Thin sheet walls in a laboratory robot have to be tied to what stands at right angles to them. Four corner pieces per machine do this, 800 a year: two between a wall and the bar it stands on, two between a wall and a neighbouring wall.

Measured from the inside corner where the two faces meet:
- The sheet wall is 2 mm thick. An M4 x 6 screw comes through it from outside, 15 mm from the corner. Nobody can hold a nut behind it.
- The other face has an M4 thread, 13 mm from the corner, for a cap screw with a 7 mm head, driven from the corner piece's side.
- The wall may pull away with 100 N.
- Dry indoor air.

An equal angle does the job in both places. This one is 25 x 25 x 4 mm, 30 mm long, cut from extruded aluminium 6063-T6 and anodised.

Since no nut can be held behind the wall, that leg is threaded M4. A 6 mm screw through 2 mm of sheet leaves 4 mm, exactly the leg's thickness, so it fills the thread and doesn't stand out in the way of the second screw.

The other leg has a plain 4.5 mm hole. Its cap head clears the upright leg by 13 - 4 - 3.5 = 5.5 mm.

A pull of 100 N acts 11 mm above the inner corner: 100 x 11 / (30 x 4² / 6) = 14 MPa. A thinner leg would carry that too, but would give the M4 screw fewer than the present five to six threads.

The part in build123d (millimetres):

```python
"""Cleat. The corner where the two faces meet runs along x at y = 214, z = 72; the threaded leg stands up along z."""

from build123d import *

X, Y, Z = Vector(1, 0, 0), Vector(0, 1, 0), Vector(0, 0, 1)
CUT = Mode.SUBTRACT
PITCH = {2: 0.4, 2.5: 0.45, 3: 0.5, 4: 0.7, 5: 0.8, 6: 1, 6.35: 0.907, 8: 1.25}
CLEAR = {2: 2.4, 2.5: 2.9, 3: 3.4, 4: 4.5, 5: 5.5, 6: 6.6}
BAR_TOP = 72
TOWER_Y = 212
SHEET_T = 2
CLEAT_Z = 87
CLEAT_Y = TOWER_Y + 15


def on_y(y, points):
    return [Vector(x, y, z) for x, z in points]


def on_z(z, points):
    return [Vector(x, y, z) for x, y in points]


def across(axis, at):
    """The sketch plane square to an axis: (y, z), (x, z) or (x, y)."""
    return Plane.YZ.offset(at) if axis == X else Plane.XZ.offset(-at) if axis == Y else Plane.XY.offset(at)


def prism(axis, span, corners, mode=Mode.ADD):
    """An outline extruded along an axis; a third number rounds that corner."""
    with BuildSketch(across(axis, span[0])) as outline:
        Polygon(*[c[:2] for c in corners], align=None)
        for u, v, radius in (c for c in corners if len(c) == 3):
            fillet(outline.vertices().sort_by_distance((u, v, 0))[0], radius)
    extrude(outline.sketch, span[1] - span[0], dir=axis, mode=mode)


def rounds(points, way, d, length, mode=CUT):
    """Cylinders that start on a face whose normal is way, and run into it."""
    with Locations(*[Plane(p, z_dir=way) for p in points]):
        Cylinder(d / 2, length, align=(Align.CENTER, Align.CENTER, Align.MAX), mode=mode)


def drill(points, way, d, depth, sink=0, flat=False):
    """A plain hole; flat asks the shop for a flat floor."""
    rounds(points, way, d, depth)
    if sink:
        with Locations(*[Plane(p, z_dir=way) for p in points]):
            Cone(d / 2, sink / 2, (sink - d) / 2, align=(Align.CENTER, Align.CENTER, Align.MAX), mode=CUT)


def tap(points, way, d, depth, floor=0, pitch=0):
    """A thread, coarse unless a pitch is given, and the core hole under it: three pitches more, or down to a flat floor."""
    rounds(points, way, d, depth)
    rounds(points, way, core(d, pitch), floor or depth + 3 * (pitch or PITCH[d]))


def core(d, pitch=0):
    return round((d - (pitch or PITCH[d])) * 20) / 20


y = TOWER_Y + SHEET_T
with BuildPart() as cleat:
    prism(X, (-15, 15), [(y, BAR_TOP), (y + 25, BAR_TOP), (y + 25, BAR_TOP + 4), (y + 4, BAR_TOP + 4), (y + 4, BAR_TOP + 25), (y, BAR_TOP + 25)])
    tap(on_y(y, [(0, CLEAT_Z)]), -Y, 4, 4)
    drill(on_z(BAR_TOP + 4, [(0, CLEAT_Y)]), Z, CLEAR[4], 4)

result = cleat.part
```
